- Lock-side upright of a 48 mm front door leaf, z = 17 to 2167 above the floor.
- Datum: x from the lock edge inward, y from the outer face.
- Rails butt at x = 85. Tenons 15.8 thick at y = 24 reach the lock edge at z = 42–90, 137–211 and 2097–2142. At z = 1014–1110 there are two 7.8 mm tenons, 60 long, either side of the middle 16 mm.
- Pegs of 8 × 40, driven from the inner face, hold the tenons: at x = 30, z = 66, 174 and 2119.5, and at x = 67, z = 1040 and 1086.
- Panel at z = 244–1014: its 15.5 mm edge enters 9.5.
- Lock case 14 thick, 58 deep, z = 955–1103; faceplate 18 × 210 × 3. Handle sockets of 16 mm at x = 40, z = 1061; profile cylinder (17/10/33) at z = 991. Under the cylinder, at z = 961, an 8 mm boss on the outer cover plate reaches 8 mm in and takes a 4 mm screw from inside.
- An M6 guard bolt at x = 53, z = 2111 may stray 2 mm. Window keepers screw on at x = 64, z = 1316 and 1876.
- Hinge pins at x = 902, y = 55; the jamb is 4 mm away.
- Carries 800 N downward. Weather outside, heated hall inside.
- 150 a year.

Oak, grain upright, moulded to 85 × 48 in one 2,150 mm length. A 16 × 12 groove runs the whole inner edge, because one straight pass is simpler than a stopped groove. It takes the panel and the rails' haunches.

The single tenons get 16 mm mortises right through. Beside the lock two 8 mm slots stop at 60 mm, leaving the middle free for the case. All mortises are bored in a row and then squared.

The lock's pocket is 16 × 150 × 58.5 deep. Only 14.5 mm is left from there to the groove, and about 9 at the drill points. Two 8 mm peg holes also cross this strip, and leave 4.5 mm toward the pocket, under 2 at the nearest drill point, and 2 mm toward the groove. This is the stile's weakest place, and the paired tenons beside it have to bridge it.

The outer corner swings 55 mm off the pin line and would eat 1.7 mm of the 4 mm gap. A bevel of 1 mm over 12 cuts that to 1. The guard bolt's hole is 10 mm, for its stray.

The part in CadQuery (millimetres):

```python
"""Lock stile. x = 0 is the lock edge, and the stile lies toward -x; y = 0 is the outer face, z = 0 the floor.

Constants such as OPEN_X, LOCK_X and NODE_X count from the leaf's middle instead.
"""

import cadquery as cq

INCH = 25.4
FIT = 0.2  # play in glued timber joints
LEAF_W, LEAF_H = 900, 2150
LEAF_T = 48
LEAF_FOOT = 17
LEAF_TOP = LEAF_FOOT + LEAF_H
STILE = 85
BOTTOM_RAIL, LOCK_RAIL, TOP_RAIL = 140, 96, 85
FOOT_RAIL, RAIL_GAP = 85, 2  # behind the plinth the bottom rail is two boards on a loose tongue, so that they can swell
GROOVE_W, GROOVE_D = 16, 12  # panel groove; the tenons are as thick
FOOT_TENONS, BOTTOM_TENONS, TOP_TENONS = [(25, 73)], [(33, 107)], [(15, 60)]
TWIN_T, TWIN_L = 8, 60  # at the lock, the rail has twin tenons, one on each side of the case
TWIN_PEG_IN, TWIN_PEG_Z = 18, (26, 72)
LEAD_W, LEAD_D = 12, 1  # bevel on the leading edge
PEG, PEG_IN = (8, 40), 30
OPEN_X = LEAF_W / 2 - STILE
PANEL_H = 770
BOTTOM_RAIL_Z = LEAF_FOOT + FOOT_RAIL + RAIL_GAP
PANEL_FOOT = BOTTOM_RAIL_Z + BOTTOM_RAIL
LOCK_RAIL_Z, TOP_RAIL_Z = PANEL_FOOT + PANEL_H, LEAF_TOP - TOP_RAIL
WINDOW_H = TOP_RAIL_Z - LOCK_RAIL_Z - LOCK_RAIL
WINDOW_Z = TOP_RAIL_Z - WINDOW_H / 2
MID_Y = LEAF_T / 2
CATCH_UP = (-280, 280)
CATCH_Z = [WINDOW_Z + up for up in CATCH_UP]
KEEPER_X = OPEN_X + 3
KEEPER_H = 3 / 8 * INCH
KEEPER_SCREW = (4, 35)
KEEPER_SCREW_AT = (18, 11)
GRILLE_W = 814
GRILLE_H = 1050
TUBE = 13 / 16 * INCH
NODE_X, NODE_Z = (GRILLE_W - TUBE) / 2, (GRILLE_H - TUBE) / 2
BOLT_HOLE = 10
BACKSET = 40
CENTRES = 70
SPINDLE_Z = 1061
LOCK_X = LEAF_W / 2 - BACKSET
CASE_BACK = -18
CASE_TOP = 42
CASE_FOOT = -106
CASE_MID = (CASE_TOP + CASE_FOOT) / 2
FOREND_W, FOREND_L, FOREND_T, FOREND_SCREW = 18, 210, 3, (4, 25)
FOREND_SCREW_Z = (CASE_MID - 92, CASE_MID + 92)
LOCK_MORTISE = (GROOVE_W, CASE_TOP - CASE_FOOT + 2, BACKSET - CASE_BACK + 0.5)
EURO_D = 17
EURO_WEB = 10
EURO_SCREW_Z = -19
CYLINDER_Z = SPINDLE_Z - CENTRES
ROSE_HOLE = 16
X, Y = cq.Vector(1, 0, 0), cq.Vector(0, 1, 0)
BOTH = (-1, 1)


def drill(body, holes):
    """Each hole: mouth, direction, diameter and depth; the drill's point goes deeper."""
    for at, along, d, depth in holes:
        mouth = cq.Vector(*at)
        body = body.cut(cq.Solid.makeCylinder(d / 2, depth, mouth, along))
        body = body.cut(cq.Solid.makeCone(d / 2, 0, 0.3 * d, mouth + along * depth, along))
    return body


def pilot(at, along, screw, through=0):
    """Pilot hole for a wood screw that has already passed so much of another piece."""
    return at, along, round(0.7 * screw[0], 1), screw[1] - through + 1


def chain_holes(mortise):
    """The row of holes that is bored before a mortise is squared; they leave chip room under a blind one."""
    (x, y, z), along, width, length, depth = mortise
    count = int(length / width) // 2 * 2 + 1
    pitch = (length - width) / (count - 1)
    return [((x, y, z + (i - count // 2) * pitch), along, width, depth + 0.5) for i in range(count)]


def chop(body, mortises):
    """Each mortise: mouth, direction, width, length, depth."""
    for (x, y, z), along, width, length, depth in mortises:
        body = body.cut(cq.Workplane("XY").box(depth, width, length).translate((x + along.x * depth / 2, y, z)))
    return body


GROOVE_Y = (MID_Y - GROOVE_W / 2, MID_Y + GROOVE_W / 2)
RAILS = [(LEAF_FOOT, FOOT_TENONS), (BOTTOM_RAIL_Z, BOTTOM_TENONS), (TOP_RAIL_Z, TOP_TENONS)]
TWIN_MID = [MID_Y + side * (GROOVE_W + TWIN_T) / 2 for side in BOTH]
PEGS = ([(LEAF_W / 2 - PEG_IN, z + (a + b) / 2) for z, tenons in RAILS for a, b in tenons]
        + [(OPEN_X + TWIN_PEG_IN, LOCK_RAIL_Z + z) for z in TWIN_PEG_Z])
CROSS_HOLES = ([(x, z, PEG[0], PEG[1] + 1) for x, z in PEGS]
               + [(NODE_X, WINDOW_Z + NODE_Z, BOLT_HOLE, LEAF_T), (LOCK_X, SPINDLE_Z, ROSE_HOLE, LEAF_T)])
KEEPER_SCREWS = [(KEEPER_X + KEEPER_SCREW_AT[0], z + side * KEEPER_SCREW_AT[1]) for z in CATCH_Z for side in BOTH]

# The panel groove is moulded right through; beside the sash a glued slip fills it
stile_section = [(0, LEAD_W), (-LEAD_D, 0), (-STILE, 0), (-STILE, GROOVE_Y[0]), (-STILE + GROOVE_D, GROOVE_Y[0]),
                 (-STILE + GROOVE_D, GROOVE_Y[1]), (-STILE, GROOVE_Y[1]), (-STILE, LEAF_T), (0, LEAF_T)]

# Tenon mortises go right through, but for the twin ones beside the lock.
stile_mortises = [((-(STILE - GROOVE_D), MID_Y, z + (a + b) / 2), X, GROOVE_W, b - a + FIT, STILE - GROOVE_D)
                  for z, tenons in RAILS for a, b in tenons]
stile_mortises += [((-STILE, y, LOCK_RAIL_Z + LOCK_RAIL / 2), X, TWIN_T, LOCK_RAIL + FIT, TWIN_L + FIT) for y in TWIN_MID]
stile_mortises += [((0, MID_Y, SPINDLE_Z + CASE_MID), -X, *LOCK_MORTISE)]

FOREND_RECESS = ((0, MID_Y, SPINDLE_Z + CASE_MID), -X, FOREND_W + FIT, FOREND_L + FIT, FOREND_T)

edge = LEAF_W / 2
stile_holes = [h for mortise in stile_mortises for h in chain_holes(mortise)]
stile_holes += [((x - edge, LEAF_T, z), -Y, d, depth) for x, z, d, depth in CROSS_HOLES]
stile_holes += [((-BACKSET, 0, CYLINDER_Z), Y, EURO_D + 1, LEAF_T)]
stile_holes += [((-BACKSET, 0, CYLINDER_Z + EURO_SCREW_Z + up), Y, EURO_WEB + 4, LEAF_T) for up in (8, 0, -9)]
stile_holes += [pilot((0, MID_Y, SPINDLE_Z + z), -X, FOREND_SCREW) for z in FOREND_SCREW_Z]
stile_holes += [(*FOREND_RECESS[:2], FOREND_W, FOREND_T)]
stile_holes += [pilot((x - edge, LEAF_T, z), -Y, KEEPER_SCREW, KEEPER_H) for x, z in KEEPER_SCREWS]

piece = cq.Workplane("XY", origin=(0, 0, LEAF_FOOT)).polyline(stile_section).close().extrude(LEAF_H)
piece = chop(piece, stile_mortises + [FOREND_RECESS])
piece = drill(piece, stile_holes)

result = piece
```
